At each top corner of the robot's frame there is a place for a plug-in sensor mast. One gets the mast, and the other three get caps with a 30 mm stem, 20 long. 400 pieces a year.

The mast is a 30 mm tube with a 24 mm bore. It must lift out by hand, go back on the same heading and connect its leads as it seats. Its foot goes 53 mm below the load plate's top face. The leads' receptacle is 24.15 mm across and is pressed in from below, just under the tube's foot. The load plate is 4.76 thick. Under it, only at the corner that gets the mast, two ribs 48 high at the socket run from there to the frame's bulkhead and web. Two M6 screws must be reachable from the robot's end, 11.5 and 33.5 below the plate's top. Somebody will pull at the mast: take 100 N at 1,100 mm above the plate. Keep within 30 mm of the mast's axis and 70 mm of depth.

The pull makes 110 N·m, which the tube hands over as a couple along its 53 mm of depth, at least 2 kN at each end. That calls for a solid sleeve, so I turn it from S235 bar, 45 across and 58 long, and weld it into the load plate with its top flush. At the mast's corner the two ribs are welded to the sleeve too, and take the lever on into the frame, so that it doesn't rest on the thin plate alone.

The bore is 30.3, an easy fit for a hand-held mast, with a 1 mm chamfer to find it. At 53 deep a ledge 5 mm thick stops the tube. The ledge's 24 mm hole grips the receptacle, so plug and seat share one axis.

The wall is 7.35 mm, which gives the M6 threads more than one diameter of length without a boss. The upper screw clamps mast or cap. The lower one can carry a dog point into the tube and so fix the heading.

The model, in build123d:

```python
"""Mast socket."""

from build123d import *

SKIN = 1.52
TOP_Z = 313
LOAD_Z = TOP_Z - SKIN
MAST_D = 30
SOCKET_D = 45
SOCKET_L = 58
SOCKET_SEAT = 5
SOCKET_SCREW_ZS = (300, 278)


def outline(corners, plane=Plane.XY):
    """A closed sketch through (x, y) or (x, y, radius)."""
    with BuildSketch(plane) as sketch:
        Polygon(*[c[:2] for c in corners], align=None)
        for x, y, radius in [c for c in corners if len(c) == 3]:
            fillet(sketch.vertices().sort_by_distance((x, y, 0))[0], radius)
    return sketch.sketch


def turned(profile):
    """Revolves (radius, z) corners about Z."""
    revolve(outline(profile, Plane.XZ), Axis.Z)


def holes(d, spots, plane=Plane.XY, depth=None):
    with Locations(plane), Locations(*spots):
        Hole(d / 2, depth)


SOCKET_BORE = MAST_D + 0.3
SOCKET_INSIDE = [(SOCKET_BORE / 2 + 1, 0), (SOCKET_BORE / 2, -1), (SOCKET_BORE / 2, SOCKET_SEAT - SOCKET_L), (12, SOCKET_SEAT - SOCKET_L), (12, -SOCKET_L)]

with BuildPart() as socket:
    turned([(SOCKET_D / 2, 0), (SOCKET_D / 2, -SOCKET_L), *SOCKET_INSIDE[::-1]])
    holes(6, [(0, z - LOAD_Z) for z in SOCKET_SCREW_ZS], Plane.XZ.offset(SOCKET_D / 2), SOCKET_D / 2)

result = socket.part
```
